- Joins a 200 W servo to the strain-wave reducer above it, inside a robot's mast, and holds both on one axis.
- Datum: the reducer flange's lower face, 79 mm across, with four M4 clearance holes on a 71 mm circle; their screws go up through plate and flange into threads in the mast's head. From it a 50 mm pilot stands 2 mm down, and the input hub, 24 mm across, reaches 8.5 mm down.
- The hub's M4 set screw sits 5 mm below the datum. It is put in and tightened from the side, with the motor on.
- Motor: 60 mm square, 50 mm pilot 3 mm high, four M4 holes on a 70 mm circle, 45° from the reducer's.
- A cable hanger, a flat strip 16 mm wide, hangs from the rim on two M3 screws 7 mm apart.
- A hose runs up beside the plate; its near side is 40.5 mm from the axis.
- Load: 0.64 N m rated motor torque, and the motor's 0.82 kg.
- 300 a year.

One 50 mm bore, turned right through, takes the reducer's pilot from above and the motor's from below. Both are then centred by the same cut.

The thickness follows from what meets in that bore. The hub comes down 8.5 mm and the motor's pilot up 3 mm; at 12 mm they miss each other by 0.5 mm, and at 11 mm they would collide. It also gives the motor's M4 screws enough thread.

The plate is 79 mm across like the reducer's flange, which leaves 1 mm to the hose. I turn it from 6061 aluminium, drill and tap it, and mill the hanger's flat.

A radial hole of 4.5 mm, 7 mm above the motor's face, lets in the hub's set screw and its key. It lies halfway between a reducer screw and a motor screw. So does the hanger's seat, a flat 1 mm deep. That makes it 17.7 mm wide, enough for the 16 mm strip, with two M3 threads.

CAD program (CadQuery, mm):

```python
"""Motor plate. z = 0 is the motor's face; the datum, the reducer flange's lower face, lies at z = 12."""

import math
import cadquery as cq

HANGER_ANGLE = 22.5
HANGER_SCREW_STEP = 7
MOTOR_PILOT = 50
MOTOR_PCD = 70
FLAT = 1  # depth of the hanger's seat
HEAD_D = 79
HEAD_PCD = 71
REACH_FLANGE_T = 10
WAVE_SCREW_Z = -15  # from the reducer flange's upper face, 10 above the datum
WAVE_ANGLE = 112.5  # of its set screw, and of the hole for the hexagon key
MOTOR_PLATE_T = 12
PITCH = {2: 0.4, 2.5: 0.45, 3: 0.5, 4: 0.7, 5: 0.8, 6: 1, 8: 1.25}
CLEARANCE = {2: 2.4, 2.5: 2.9, 3: 3.4, 4: 4.5, 5: 5.5, 6: 6.6}


def polar(r, angle):
    return r * math.cos(math.radians(angle)), r * math.sin(math.radians(angle))


def radial(r, z, angle):
    return cq.Workplane(
        cq.Plane(origin=(*polar(r, angle), z), xDir=(*polar(1, angle + 90), 0), normal=(*polar(1, angle), 0))
    )


def tap(body, points, m, depth):
    """A blind thread, drilled two pitches deeper."""
    return (
        body.pushPoints(points).hole(m - PITCH[m], depth + 2 * PITCH[m])
        .pushPoints(points).hole(m, depth)
    )


HANGER_HOLES = [(side * HANGER_SCREW_STEP / 2, 0) for side in (-1, 1)]
HANGER = radial(HEAD_D / 2 - FLAT, MOTOR_PLATE_T / 2, HANGER_ANGLE)
WAVE_ACCESS = radial(HEAD_D / 2, WAVE_SCREW_Z + REACH_FLANGE_T + MOTOR_PLATE_T, WAVE_ANGLE)

plate = (
    cq.Workplane("XY")
    .circle(HEAD_D / 2)
    .circle(MOTOR_PILOT / 2)
    .extrude(MOTOR_PLATE_T)
    .copyWorkplane(cq.Workplane("XY", origin=(0, 0, MOTOR_PLATE_T)))
    .polarArray(HEAD_PCD / 2, 0, 360, 4)
    .hole(CLEARANCE[4], MOTOR_PLATE_T)
    .polarArray(MOTOR_PCD / 2, 45, 360, 4)
    .hole(4, MOTOR_PLATE_T)
    .copyWorkplane(WAVE_ACCESS)
    .pushPoints([(0, 0)])
    .hole(CLEARANCE[4], HEAD_D / 2)
    .copyWorkplane(HANGER)
    .rect(HEAD_D, MOTOR_PLATE_T)
    .cutBlind(2 * FLAT)
)

result = tap(plate, HANGER_HOLES, 3, 7)
```
